Eight flat-backed magnets must sit on the core of a servo motor's rotor. The core is a 46 mm pack of sheets, and this brief covers the sheet.

- Magnets: 22 mm wide and 3.5 mm thick at the middle, with their crowns on a 70 mm circle. They are bonded on, then wrapped with a band of 70 mm bore.
- Shaft seat: 28 mm; the pack is pressed on and passes 18 Nm.
- Speed 3,000 rpm with frequent reversals, so low inertia is welcome.
- The magnets' flux returns through this core.
- 20,000 rotors a year.

The flat magnets ask for an octagon, 63 mm across its beds. Lips 0.7 mm high stand beside each bed and leave the magnet 0.2 mm a side, so it is placed without a jig. The corners reach 69.7 mm across, just inside the band.

The bore is 27.94 mm, a press of 0.06 mm on the shaft. To pass 18 Nm at a friction of 0.1, the fit needs only 18,000/(0.1 × π × 28² × 46/2) = 3.2 MPa.

Eight 9 mm holes take about 180 g out of the pack. They lie under the magnets' middles, where the flux parts to both sides. Between the poles, where it runs round the core, the iron is unbroken.

Ninety-two sheets of 0.5 mm M400-50A fill the length, and 1.84 million a year justify a progressive die.

The model, in build123d:

```python
"""Rotor lamination."""

from math import cos, radians, sin, tan
from build123d import *

SHEET_T = 0.5
CORE_SEAT_D = 28
CORE_PRESS = 0.06
POLES, CORE_AF, CORE_LIP, CORE_HOLE, CORE_HOLE_CIRCLE = 8, 63, 0.7, 9, 44
MAGNET_W = 22
MAGNET_PLAY = 0.2


def polar(radius, angle):
    return radius * cos(radians(angle)), radius * sin(radians(angle))


def slope(angle):
    return tan(radians(angle))


def core_corners():
    """An octagon with a shallow bed for a magnet on each side."""
    bed, lip, w = CORE_AF / 2, CORE_AF / 2 + CORE_LIP, MAGNET_W / 2 + MAGNET_PLAY
    side = [(lip, -w), (bed, -w), (bed, w), (lip, w), (lip, lip * slope(180 / POLES))]
    return [tuple(Vector(x, y).rotate(Axis.Z, k * 360 / POLES))[:2] for k in range(POLES) for x, y in side]


CORE_HOLES = [polar(CORE_HOLE_CIRCLE / 2, k * 360 / POLES) for k in range(POLES)]

with BuildPart() as sheet:
    with BuildSketch():
        Polygon(*core_corners(), align=None)
        Circle((CORE_SEAT_D - CORE_PRESS) / 2, mode=Mode.SUBTRACT)
        with Locations(*CORE_HOLES):
            Circle(CORE_HOLE / 2, mode=Mode.SUBTRACT)
    extrude(amount=SHEET_T)

result = sheet.part
```
